Inside a model submarine, a servo moves the rudder's 3 mm push rod by a pin on its arm. Design what the pin takes hold of; 25 a year, in dry air.

The rod's axis is the datum, with x = 0 at the pin amidships and x forward. The pin is 2.4 mm thick and lies across the rod. Amidships its axis passes 3.6 mm above the rod's, and it rises to 5.8 mm as it swings to 7.5 mm fore and aft. It must never leave its hold. The rod may turn a little in its guide, and its place along x is set at assembly.

Going aft, your piece is also the stop: it must meet a fixed lug at x = -11 after 7.5 mm. The servo can push with 25 N there. A motor's case comes within 8.5 mm of the rod's axis. On the other side, the collar at the pin's root comes within 7.3 mm of it.

Because the rod may turn, the hold is a groove all the way round, so this is a turned piece, in brass C360.

The groove is 2.5 mm wide, which gives the pin 0.1 mm of play. Its floor is 4.2 mm across: amidships the pin's lower edge is 2.4 mm from the axis and clears it by 0.3. At the end of travel that edge has risen to 4.6 mm. With a 14 mm outside, over 2 mm of flank still hold the pin, the motor stays 1.5 mm away, and the pin's collar 0.3 mm: the outside can't grow.

The stop sets the aft face at -11 + 7.5 = -3.5 mm. Forward, the piece runs on to 7.5 mm, to make room for an M3 grub screw at 4.5 that fixes it anywhere on the rod. The bore is reamed to 3.05 mm.

The part in CadQuery (millimetres):

```python
"""Spool. Sits on the rudder rod; the servo's pin runs in its groove, which is at z = 0. Here z is the brief's x, and points forward."""

import cadquery as cq

SLIP = 0.05
ROD_D = 3
PIN_WAY = 2.5
SPOOL_D, SPOOL_NECK, SPOOL_AFT, SPOOL_FRONT, SPOOL_SCREW, SPOOL_LEAD = 14, 4.2, 3.5, 7.5, 4.5, 0.2


def turned(profile):
    """A solid of revolution about z, from its corners (diameter, z)."""
    return (
        cq.Workplane("XZ")
        .polyline([(d / 2, z) for d, z in profile])
        .close()
        .revolve(360, (0, 0), (0, 1))
    )


half, rim = PIN_WAY / 2, SPOOL_D - 2 * SPOOL_LEAD
spool = turned([(ROD_D + SLIP, -SPOOL_AFT), (SPOOL_D, -SPOOL_AFT), (SPOOL_D, -half - SPOOL_LEAD), (rim, -half), (SPOOL_NECK, -half),
                (SPOOL_NECK, half), (rim, half), (SPOOL_D, half + SPOOL_LEAD), (SPOOL_D, SPOOL_FRONT), (ROD_D + SLIP, SPOOL_FRONT)])
screw = cq.Workplane("YZ", origin=(0, 0, SPOOL_SCREW)).circle(3 / 2).extrude(SPOOL_D)

result = spool.cut(screw)
```
